When a robot's arm overruns its range, this block must stop it. It hangs under the arm; heights are measured down from the arm's underside.

The arm offers a round-ended slot 42 by 12 mm, 4 deep, its long side along the direction of the blow, with two M5 threads 15 mm to each side of its middle. The slot's middle is 63 mm from the joint's axis.

A polyurethane pad goes on each side of your part: 12 wide, 11 high, 16 long in the direction of the blow. The pads meet 13 mm screw heads that stand from 14 to 22 mm down, on a fixed face at 22.

A hub of 56.5 mm radius turns with the arm beside it. A crash gives about 7 kN (estimated), from either side. Splashed with water. 600 a year.

The blow arrives well below the arm, so the nose between the pads bends. It is 10 mm thick and 12 wide, and the force acts 7.5 mm from its root: 7,000 × 7.5 / 200 mm³ = 263 MPa. Aluminium 6061 would be close to its yield, so I mill the block from C45 flat bar and nickel-plate it against rust.

A key fills the arm's slot, 0.04 mm smaller, and takes the push. The screws only resist tipping, at about 3.7 kN on the harder-loaded one.

The foot is 10 mm high and the nose 11, which brings the block to 21 mm down and leaves 1 mm over the fixed face. At 12 mm wide it clears the hub by 0.5 mm.

The screws lie under the pads, so their heads sink 5 mm, flush with the foot. They go in before the pads are glued.

The part in CadQuery (millimetres):

```python
"""Shoulder stop."""

import cadquery as cq

CLEAR = {2.5: 2.9, 3: 3.4, 4: 4.5, 5: 5.5, 6: 6.6, 8: 9}  # ISO 273, medium
COUNTERBORE = {2.5: 5, 3: 6.5, 4: 7.5, 5: 9.5, 6: 11}
PLAY = 0.04


def both_sides(*points):
    return [(x, side * y) for x, y in points for side in (1, -1)]


STOP_T = 12
STOP_NOSE_W = 10
PAD_L = 16
PAD_H = 11
STOP_W = STOP_NOSE_W + 2 * PAD_L
SHOULDER_FOOT_H = 10
STOP_SINK = 5
SHOULDER_KEY = 4
STOP_SCREWS = both_sides((0, 15))


def stop_key(key, play=0):
    return cq.Workplane("XY").slot2D(STOP_W - play, STOP_T - play, 90).extrude(-key)


def stop_block(foot, key):
    """Its nose carries a pad on each side; the key takes the blow."""
    nose = cq.Workplane("XY", origin=(0, 0, foot)).box(
        STOP_T, STOP_NOSE_W, PAD_H, centered=(True, True, False)
    )
    return (
        cq.Workplane("XY")
        .box(STOP_T, STOP_W, foot, centered=(True, True, False))
        .union(nose)
        .union(stop_key(key, PLAY))
    )


result = (
    stop_block(SHOULDER_FOOT_H, SHOULDER_KEY)
    .copyWorkplane(cq.Workplane("XY", origin=(0, 0, SHOULDER_FOOT_H)))
    .pushPoints(STOP_SCREWS)
    .cboreHole(CLEAR[5], COUNTERBORE[5], STOP_SINK)
)
```
